Under a removable cover in the robot's deck, technicians plug in whatever is mounted on top. Design the support for the three sockets.

Datum: top of the floor sheet, midway between four M4 studs at (±64, ±12). The sockets are M16 panel types with 20 mm collars that stand 10 mm above their panel and tails that reach 22 mm below its top; leads leave the tails sideways, toward −y. The cover's underside is 98 mm above the floor, and the mating plugs need 60 mm above the collars.

Fingers must fit between the plugs, so keep the sockets 34 mm apart in a row along x. Expect 50 N when a plug is pushed or pulled. The space is dry. One per robot, 200 a year.

Height is tight: 98 mm less 60 for the plug and 10 for the collar leaves 28 mm, and the tails need 22 of those. I therefore make the panel exactly 28 mm high, with 6 mm left under the tails.

A bridge open along both long sides lets the leads out and a spanner in. It is laser-cut and folded from 2 mm DC01 and zinc plated. The legs are 104 mm apart outside, the top is 44 mm wide, and 20 mm feet turn outward over the studs, where nuts are reached from above.

The three holes are 16.2 mm at −34, 0 and 34 mm. The weakest section is through the middle one, where 27.8 mm of width remains. A 50 N push over the 102 mm span gives about 50 × 102 / 4 / 18.5 = 69 MPa, which mild sheet stands without a stiffening fold.

The model, in build123d:

```python
"""Interface panel."""

from functools import cache
from build123d import *

def both(*points):
    """The points and their images across the centre line x = 0."""
    return [(side * x, y) for side in (1, -1) for x, y in points]


def four(*points):
    """The points and their images across both centre lines."""
    return [(x, end * y) for end in (-1, 1) for x, y in both(*points)]


CLEAR = {3: 3.4, 4: 4.5, 5: 5.5, 6: 6.6, 8: 9.0}
BRACKET_T, BRACKET_R = 2, 2
HAT_FOOT, HAT_SCREW, HOLE_EDGE = 20, 12, 10  # feet of the bridge-shaped brackets
SMALL_HOLE = 16.2


def row(names, pitch, y=0):
    """Named places side by side along x, about the middle of the panel."""
    return {name: ((k - (len(names) - 1) / 2) * pitch, y) for k, name in enumerate(names)}


INTERFACE = (104, 44)
INTERFACE_H = 28
TOP_SOCKETS = row(("stop loop", "signals", "power"), 34)


def feet(bracket):
    """The four screw holes in the feet of a bridge-shaped bracket."""
    return four((bracket[0] / 2 + HAT_SCREW, bracket[1] / 2 - HOLE_EDGE))


X, Y, Z = Vector(1, 0, 0), Vector(0, 1, 0), Vector(0, 0, 1)
UNDER = (Align.CENTER, Align.CENTER, Align.MAX)


def at(origin, normal=Z, along=None):
    """A place whose z is the normal: where a screw bears, or where a hole is entered."""
    normal = Vector(normal)
    return Plane(origin, along or (Y if abs(normal.X) > 0.9 else X), normal).location


def above(points, z):
    return [at((x, y, z)) for x, y in points]


def drill(places, diameter, depth):
    with Locations(*places):
        Cylinder(diameter / 2, depth, align=UNDER, mode=Mode.SUBTRACT)


def bent(points, thickness, radius):
    """The section of a sheet whose middle runs through the points."""
    with BuildSketch() as section:
        with BuildLine():
            FilletPolyline(*points, radius=radius + thickness / 2)
        trace(line_width=thickness)
    return section.sketch


def bridge(bracket, height):
    """A bridge-shaped bracket on z = 0, so high to its top."""
    leg, mid = (bracket[0] - BRACKET_T) / 2, BRACKET_T / 2
    toe = bracket[0] / 2 + HAT_FOOT
    section = bent([(-toe, mid), (-leg, mid), (-leg, height - mid), (leg, height - mid), (leg, mid), (toe, mid)], BRACKET_T, BRACKET_R)
    extrude(Plane.XZ * section, bracket[1] / 2, both=True)
    drill(above(feet(bracket), BRACKET_T), CLEAR[4], BRACKET_T)


@cache
def make_interface_panel():
    with BuildPart() as panel:
        bridge(INTERFACE, INTERFACE_H)
        drill(above(TOP_SOCKETS.values(), INTERFACE_H), SMALL_HOLE, BRACKET_T)
    return panel.part


result = make_interface_panel()
```
